A servo motor's rotor needs its shaft: 500 a year, 4000 rpm, 4 N m peak. Lengths run back from the mounting face.

- Customer's hub: 12 h6 from −25 to a square shoulder at −7; key 4 × 4 × 12 at the tip; M4 screw 10 deep. It pulls 200 N across at −19 and pushes 70 N along, toward the rear.
- Lip seal for 14, from 0.5 to 7.5.
- Bearing 15 × 11 from 12, locating the shaft; shoulder 19.2 at least.
- Flame bore 20, from 24.8 to 50.7; gap 0.4 at most.
- Rotor core, bore 20, from 73 to 151; its 4 mm end plates have notches 2.55 wide, in line with the key.
- Bearing 12 × 10 from 164, centre at 169; shoulder 16.2 at least.
- Flame bore 11, from 176.6 to 190.5; gap 0.3 at most.
- Encoder: blind bore 8 × 15 from 191.5, M3 screw 5.6 deep.

Core and bearings slide on from one end or the other, so the shaft climbs in steps to a 23 mm collar, from 68 to 73, and falls again behind it. The core is pressed on from behind against this collar, on a seat 0.025 over its bore, and a circlip groove at 151 keeps it there. A second groove, just ahead of the front bearing, locks that bearing to its shoulder.

The flame lands are 19.7 and 10.75 across. The gaps of 0.30 and 0.25 leave room for tolerance below the limits. The front land is also the bearing's shoulder: 19.7 across. The shaft's usual 0.4 mm chamfer would leave a flat face of only 18.9, which is 0.3 short of the 19.2 that the bearing needs, so on this edge the chamfer is 0.2 at most, which leaves 19.3.

Load is modest: 200 N × 36.5 mm bends the 15 mm journal to 22 MPa, so plain C45 is enough. It is turned, and ground between centres so that seats and lands share one axis. Two pin holes for the end plates lie in line with the keyway.

CAD program (OpenSCAD, mm):

```openscad
// Shaft.

$fn = 96;
eps = 0.01;

LEAD_IN = 0.5;
FRONT_GAP = 0.3;  // flame gap round the shaft, on the diameter: 0.4 at most over 25
REAR_GAP = 0.25;  // 0.3 at most over 12.5
PITCH = [[3, 0.5], [4, 0.7], [5, 0.8], [24, 1.5]];
SPARE_THREADS = 3;  // past a screw's tip: the tap's lead of two, and the free one that IEC 60079-1 asks for
LOCK_THICK = [[3, 1], [4, 1.2], [5, 1.6]];  // DIN 7980, drawn pressed flat
SEAL = [14, 26, 7];  // DIN 3761 B
SEAL_SEAT_Y = 7.5;
FRONT_BEARING = [15, 35, 11];  // 6202
FRONT_BEARING_Y = 12;
CIRCLIP = [14.3, 1, 1.1, 3.6, 2.2, 1.7];  // DIN 471 15 x 1: groove, ring, groove's width, lug, back, eye
CAP_Y = FRONT_BEARING_Y + FRONT_BEARING[2];
REAR_BEARING = [12, 32, 10];  // 6201
REAR_BEARING_Y = 164;
STATOR_Y = 77;
SHEET = 0.5;
SHEETS = 140;
STACK = SHEET * SHEETS;
SHAFT_END_D = 12;
SHAFT_END_Y = -25;
SHAFT_SHOULDER_Y = -7;
KEY = [4, 12];  // square and length
KEYWAY_WIDE = KEY[0] - 0.02;  // P9
KEYWAY_DEEP = 2.5;
SHAFT_EDGE = 0.4;
SHOULDER_EDGE = 0.2;  // at most, on the front land: it leaves the 6202 a flat shoulder of 19.3
SHAFT_END_TAP = [4, 10];  // size, and its depth
CENTRE_HOLE = 1;  // the 60 degree mouth of each end's thread is so much wider, DIN 332 form D
FRONT_LAND_D = 20;  // the bore round it; the land itself, less FRONT_GAP, is also the 6202's shoulder, 19.2 at least
COLLAR = [23, 5];  // diameter and length
ROTOR_SEAT_D = 20;
ROTOR_GRIP = 0.025;  // interference of the ground seat in the honed yoke and plates
ROTOR_CIRCLIP = [19, 1.2, 1.3, 4, 2.6, 2];  // DIN 471 20 x 1.2
ROTOR_SEAT_PROUD = 3.5;
REAR_SHOULDER_D = 17;  // the 6201's shoulder, 16.2 at least
REAR_LAND_D = 11;
BEARING_GRIP = 0.01;  // m5
ROTOR_PLATE_THICK = 4;
ROTOR_PIN = [2.5, 6, 1.5];  // clocks a plate to the keyway: diameter, length, and how far it stands out
ROTOR_PIN_HOLE_D = ROTOR_PIN[0] - 0.02;
ENCODER_HUB = [8, 12, 15, 23.4];  // bore, outside, depth of the bore, length
ENCODER_Y = 191.5;
STUB_LONG = 14;
ENCODER_SCREW_LONG = 16;

// A blind thread at its major diameter, with the drilled hole and its point beyond; its mouth is at the origin, and it runs along -z.
module tapped_hole(size, engaged) {
    pitch = lookup(size, PITCH);
    thread = engaged + SPARE_THREADS * pitch;
    drilled = thread + 1.6 * pitch;
    core = (size - pitch) / 2;
    point = core / tan(70);
    mouth = (size + CENTRE_HOLE) / 2;
    rotate_extrude()
        polygon([
            [0, eps],
            [mouth, eps],
            [mouth, 0],
            [size / 2, -(mouth - size / 2) / tan(30)],
            [size / 2, -thread],
            [core, -thread],
            [core, -drilled],
            [0, -drilled - point],
        ]);
}

// The points of a contour; a corner with a third number is chamfered by so much.
function broken(corners) = [
    for (k = [0 : len(corners) - 1])
        let (c = corners[k], p = [c[0], c[1]], n = len(corners))
        each len(c) == 2 ? [p] : [
            for (other = [corners[(k + n - 1) % n], corners[(k + 1) % n]])
                let (q = [other[0], other[1]])
                p + (q - p) * c[2] / norm(q - p)
        ]
];

ROTOR_Y = STATOR_Y - ROTOR_PLATE_THICK;
ROTOR_LONG = STACK + 2 * ROTOR_PLATE_THICK;
ROTOR_END_Y = ROTOR_Y + ROTOR_LONG;
GROOVES = [  // diameter, from, to
    [CIRCLIP[0], FRONT_BEARING_Y - CIRCLIP[2], FRONT_BEARING_Y],
    [ROTOR_CIRCLIP[0], ROTOR_END_Y, ROTOR_END_Y + ROTOR_CIRCLIP[2]],
];
JOURNAL_Y = SEAL_SEAT_Y + LEAD_IN;
ROTOR_PIN_Y = [ROTOR_Y + ROTOR_PLATE_THICK / 2, ROTOR_END_Y - ROTOR_PLATE_THICK / 2];
ROTOR_PIN_IN = ROTOR_PIN[1] - ROTOR_PIN[2];
STUB_END_Y = ENCODER_Y + STUB_LONG;
FRONT_JOURNAL_D = FRONT_BEARING[0] + BEARING_GRIP;
REAR_JOURNAL_D = REAR_BEARING[0] + BEARING_GRIP;
STUB_D = ENCODER_HUB[0] - 0.02;
ENCODER_SCREW_Y = ENCODER_Y + ENCODER_HUB[3];
STUB_TAP = [3, ENCODER_SCREW_LONG - lookup(3, LOCK_THICK) - ENCODER_SCREW_Y + STUB_END_Y];
SHAFT_STEPS = [  // diameter, from, to
    [SHAFT_END_D, SHAFT_END_Y, SHAFT_SHOULDER_Y],
    [SEAL[0], SHAFT_SHOULDER_Y, JOURNAL_Y],
    [FRONT_JOURNAL_D, JOURNAL_Y, CAP_Y],
    [FRONT_LAND_D - FRONT_GAP, CAP_Y, ROTOR_Y - COLLAR[1]],
    [COLLAR[0], ROTOR_Y - COLLAR[1], ROTOR_Y],
    [ROTOR_SEAT_D + ROTOR_GRIP, ROTOR_Y, ROTOR_END_Y + ROTOR_SEAT_PROUD],
    [REAR_SHOULDER_D, ROTOR_END_Y + ROTOR_SEAT_PROUD, REAR_BEARING_Y],
    [REAR_JOURNAL_D, REAR_BEARING_Y, REAR_BEARING_Y + REAR_BEARING[2] + 1],
    [REAR_LAND_D - REAR_GAP, REAR_BEARING_Y + REAR_BEARING[2] + 1, ENCODER_Y],
    [STUB_D, ENCODER_Y, STUB_END_Y],
];

// The corners of a stepped shaft: a lead-in on each step's free edge, and a plain cone where the step is low.
function shaft_contour(steps) = concat(
    [[steps[0][0] / 2, steps[0][1], SHAFT_EDGE]],
    [
        for (k = [0 : len(steps) - 2])
            let (
                r = steps[k][0] / 2,
                next_r = steps[k + 1][0] / 2,
                y = steps[k][2],
                rise = next_r - r,
                edge = y == CAP_Y ? SHOULDER_EDGE : SHAFT_EDGE
            )
            each abs(rise) < 2 * SHAFT_EDGE ? [[r, y + min(rise, 0)], [next_r, y + max(rise, 0)]]
                : rise > 0 ? [[r, y], [next_r, y, edge]]
                : [[r, y, edge], [next_r, y]]
    ],
    [[steps[len(steps) - 1][0] / 2, steps[len(steps) - 1][2], SHAFT_EDGE]]
);

module turned_shaft() {
    rotate([-90, 0, 0])
        rotate_extrude()
            difference() {
                polygon(broken(concat([[0, SHAFT_END_Y]], shaft_contour(SHAFT_STEPS), [[0, STUB_END_Y]])));
                // circlip grooves
                for (g = GROOVES)
                    translate([g[0] / 2, g[1]])
                        square([2, g[2] - g[1]]);
            }
}

module keyway() {
    translate([0, SHAFT_END_Y, SHAFT_END_D / 2 - KEYWAY_DEEP])
        linear_extrude(KEYWAY_DEEP + 1)
            hull()
                for (y = [-KEY[1], KEY[1]])
                    translate([0, y])
                        circle(d = KEYWAY_WIDE);
}

difference() {
    turned_shaft();
    keyway();
    for (y = ROTOR_PIN_Y)
        translate([0, y, ROTOR_SEAT_D / 2 - ROTOR_PIN_IN - LEAD_IN])
            cylinder(d = ROTOR_PIN_HOLE_D, h = ROTOR_PIN_IN + 1 + LEAD_IN);
    translate([0, SHAFT_END_Y, 0])
        rotate([90, 0, 0])
            tapped_hole(SHAFT_END_TAP[0], SHAFT_END_TAP[1]);
    translate([0, STUB_END_Y, 0])
        rotate([-90, 0, 0])
            tapped_hole(STUB_TAP[0], STUB_TAP[1]);
}
```
